Pellets enter an extruder's screw through this block, which must stay below 65 °C although the hot barrel under it passes in about 40 W; 1,500 are made yearly. On one vertical axis, from the bottom face, it takes the barrel's 40 x 2.9 mm spigot with four M6 screws on a 54 mm circle, a 40 mm hardened liner from 3 to 19 mm, and at 65 mm a bearing housing with a 56 x 3 mm spigot and four M5 on 65 mm. A chute, a tube 36 mm outside, meets a vertical face 38 mm from the axis with its middle at 39 mm, to feed an area 30 mm wide from 19 to 58 mm high; from there it rises 114 mm while it runs 96 mm outward and 42 mm to one side. Only on the other side has it a flange, with M5 screws 30 mm from the middle at 11 and 41 mm and, 27 mm from the middle at 25 mm, a 7 mm hole that lets cooling air out. Air at 0.5 bar comes by an M8 fitting of 4 mm bore, an M6 earth screw is needed, and melt pressure pulls the barrel down with 3.1 kN.

Heat decides the material: aluminium spreads the barrel's heat quickly to the air channels and the outer faces. At a 30 K rise 40 / (1,005 × 30) = 1.3 g/s of air would do, but the channels are too short for that rise: at some 120 W/m²K their 3,600 mm² pass from 65 °C to air of 25 °C at most 0.0036 × 120 × 40 = 17 W. At 0.5 bar the fitting lets through about 3 g/s; at some 230 W/m²K this air warms by 10 K and takes 0.0036 × 230 × 35 = 29 W. Whether the pellets and the outer faces take the other 11 W, also while the screw stands still over a hot barrel, remains to be tested.

The block is a 76 mm square, 65 mm high, machined from five sides. One 40 mm bore runs through it and serves barrel spigot, liner and pellet chamber, so they share an axis. Pellets fill the space all round the screw above the liner.

The port is 30 mm wide and 39 mm high, and its ends are round, with 15 mm radius, because the chute meets it at a slant. With corners of 6 mm radius, the lower one away from the chute's flange would lie up to nearly 3 mm outside the chute's wall, and pellets could fall out there. The round ends stay at least 0.6 mm inside the wall's outer face, so the wall covers their edge. Air enters at one side, crosses behind the chamber and leaves by two 6 mm holes at the front, so it cools three sides. At least 4 mm of metal separates these channels from the pellets.

The barrel hangs on M6 threads 16 mm deep. It seats metal on metal, without a gasket that could creep when warm.

CAD program (build123d, mm):

```python
"""Feed block. Its origin lies on the axis in the bottom face; the heights in FEED_Z, PORT_Z, CHUTE_SCREWS and AIR_Z count from 3 mm above that face."""

import math
from typing import NamedTuple
from build123d import *

EDGE = 0.5  # broken edge
PITCH = {3: 0.5, 4: 0.7, 5: 0.8, 6: 1, 8: 1.25, 10: 1.5, 12: 1.75, 14: 1.5, 16: 2, 18: 1.5, 24: 3}  # ISO 261
FEED_BLOCK = 76
FEED_Z = (-3, 62)
THRUST_PCD = 65
THRUST_SPIGOT = 56
CHAMBER, PORT_WIDTH, PORT_Z = 40, 30, (16, 55)  # pellets lie all round the screw, over a hardened funnel
BARREL_PCD = 54
X, Y, Z = Vector(1, 0, 0), Vector(0, 1, 0), Vector(0, 0, 1)
CUT = Mode.SUBTRACT


def polar(r, angle):
    return r * math.cos(math.radians(angle)), r * math.sin(math.radians(angle))


def on(way, x=0, y=0, z=0):
    """The plane through a point that looks along a way."""
    return Plane((x, y, z), x_dir=Y if abs(way.X) > 0.99 else X - way * way.X, z_dir=way)


def ring(plane, pcd, angles):
    """Points on a pitch circle: at the angles given, or so many evenly, half a step off the plane's x."""
    angles = [(k + 0.5) * 360 / angles for k in range(angles)] if isinstance(angles, int) else angles
    return [plane.from_local_coords(polar(pcd / 2, a)) for a in angles]


def outline(points):
    """A face through points (x, y) or (x, y, corner radius)."""
    at, corners = [Vector(p[0], p[1]) for p in points], []
    for k, p in enumerate(points):
        back, ahead = (at[k - 1] - at[k]).normalized(), (at[(k + 1) % len(at)] - at[k]).normalized()
        r, half = p[2] if len(p) > 2 else 0, math.radians(back.get_angle(ahead)) / 2
        corners.append([at[k] + back * r / math.tan(half), at[k] + (back + ahead).normalized() * r * (1 / math.sin(half) - 1), at[k] + ahead * r / math.tan(half)] if r else [at[k]])
    edges = []
    for here, there in zip(corners, corners[1:] + corners[:1]):
        edges += [Edge.make_three_point_arc(*here)] if len(here) > 1 else []
        edges += [Edge.make_line(here[-1], there[0])] if (here[-1] - there[0]).length > 1e-6 else []
    return Face(Wire(edges))


def hull(*circles):
    """The face inside a band round circles (x, y, radius), listed anticlockwise."""
    normals = [math.atan2(b[1] - a[1], b[0] - a[0]) - math.acos((a[2] - b[2]) / math.dist(a[:2], b[:2])) for a, b in zip(circles, circles[1:] + circles[:1])]
    rim = lambda c, t: Vector(c[0] + c[2] * math.cos(t), c[1] + c[2] * math.sin(t))
    edges = []
    for k, c in enumerate(circles):
        start, end = normals[k - 1], normals[k]
        edges += [Edge.make_three_point_arc(rim(c, start), rim(c, start + (end - start) % math.tau / 2), rim(c, end)), Edge.make_line(rim(c, end), rim(circles[(k + 1) % len(circles)], end))]
    return Face(Wire(edges))


def slab(face, plane, start, end, mode=Mode.ADD, taper=0):
    """Extrudes a face from one height over the plane to another."""
    return extrude(plane.offset(start) * face, abs(end - start), dir=plane.z_dir * math.copysign(1, end - start), mode=mode, taper=taper)


class Cut(NamedTuple):
    """A machined feature at some points, cut against its way. kind: face, seat, room, hole, ream, sink, tap, or pocket inside circles."""
    kind: str
    way: Vector
    at: list
    d: float
    depth: float = 0
    inner: float = 0  # the diameter that is open already
    top: float = 0  # how far metal may stand over the points
    lead: float = 0
    circles: tuple = ()
    slope: float = 45  # of the lead-in, from the axis
    drilled: float = 0  # the depth of a drilling that goes on behind a thread
    point: float = 140  # of the drill


def seat(way, at, d, depth, inner=0, lead=1, top=0):
    return Cut("seat", way, at, d, depth, inner, top, lead)


def taps(way, at, screw, depth):
    return Cut("tap", way, at, screw, depth)


def drill_depth(cut):
    return cut.drilled or cut.depth + (2 * PITCH[cut.d] if cut.kind == "tap" else 1 if cut.kind == "ream" else 0)


def drill_size(cut):
    return round(cut.d - (PITCH[cut.d] if cut.kind == "tap" else 0.2 if cut.kind == "ream" else 0), 2)


def machine(cuts):
    """Takes the machined features out of the part that is being built."""
    for c in cuts.values():
        r, low, point = c.d / 2, -c.depth, 1 / math.tan(math.radians(c.point / 2))
        if c.kind == "pocket":
            tool = Solid.extrude(Pos(0, 0, low) * hull(*c.circles), Z * (c.depth + c.top))
        else:
            core = drill_size(c) / 2
            floor = [(0, -drill_depth(c) - core * point), (core, -drill_depth(c))] + [(core, low), (r, low)] * (c.kind != "hole") if c.kind in ("hole", "tap", "ream") else [(0, low), (r, low)]
            mouth = [(r, -c.lead / math.tan(math.radians(c.slope))), (r + c.lead, 0), (0, 0)] if c.lead else [(r, c.top), (0, c.top)]
            tool = Solid.revolve(Plane.XZ * outline(list(dict.fromkeys(floor + mouth))), 360, Axis.Z)
        add([tool.moved(on(c.way, *p).location) for p in c.at], mode=CUT)


class Milled(NamedTuple):
    points: list
    thick: float
    cuts: dict


def square(side, r):
    return [(sx * side / 2, sy * side / 2, r) for sx, sy in ((-1, -1), (1, -1), (1, 1), (-1, 1))]


FEED_HEIGHT = FEED_Z[1] - FEED_Z[0]
CHUTE_SCREWS, AIR_X, AIR_Y, AIR_Z = [(30, z) for z in (8, 38)], -28, (-27, 27), 22  # cooling air goes in at the side, and out at the front past both sides of the chamber
FEED_CHAMBER = Milled(square(FEED_BLOCK, 4), FEED_HEIGHT, {
    "housing seat": seat(Z, [(0, 0, FEED_HEIGHT)], THRUST_SPIGOT, 3.5, lead=EDGE), "chamber": seat(Z, [(0, 0, FEED_HEIGHT - 3.5)], CHAMBER, FEED_HEIGHT - 3, lead=EDGE),
    "tie threads": taps(Z, ring(on(Z, z=FEED_HEIGHT), THRUST_PCD, 4), 5, 13),
    "barrel seat": seat(-Z, [(0, 0, 0)], CHAMBER, 1, CHAMBER - 2, EDGE), "barrel threads": taps(-Z, ring(on(Z), BARREL_PCD, 4), 6, 16),
    "pellet port": Cut("pocket", X, [(FEED_BLOCK / 2, 0, -FEED_Z[0])], 10, FEED_BLOCK / 2 - 10, circles=((0, PORT_Z[0] + PORT_WIDTH / 2, PORT_WIDTH / 2), (0, PORT_Z[1] - PORT_WIDTH / 2, PORT_WIDTH / 2))),  # its round ends stay under the slanting chute's wall
    "chute threads": taps(X, [(FEED_BLOCK / 2, y, z - FEED_Z[0]) for y, z in CHUTE_SCREWS], 5, 12),
    "air inlet": taps(Y, [(AIR_X, FEED_BLOCK / 2, AIR_Z - FEED_Z[0])], 8, 10)._replace(drilled=FEED_BLOCK / 2 - AIR_Y[0] + 3),
    "air outlets": Cut("hole", X, [(FEED_BLOCK / 2, y, AIR_Z - FEED_Z[0]) for y in AIR_Y], 6, FEED_BLOCK / 2 - AIR_X),
    "earth thread": taps(-Y, [(0, -FEED_BLOCK / 2, 40)], 6, 11)})
m = FEED_CHAMBER

with BuildPart() as p:
    slab(outline(m.points), Plane.XY, 0, m.thick)
    machine(m.cuts)

result = p.part
```
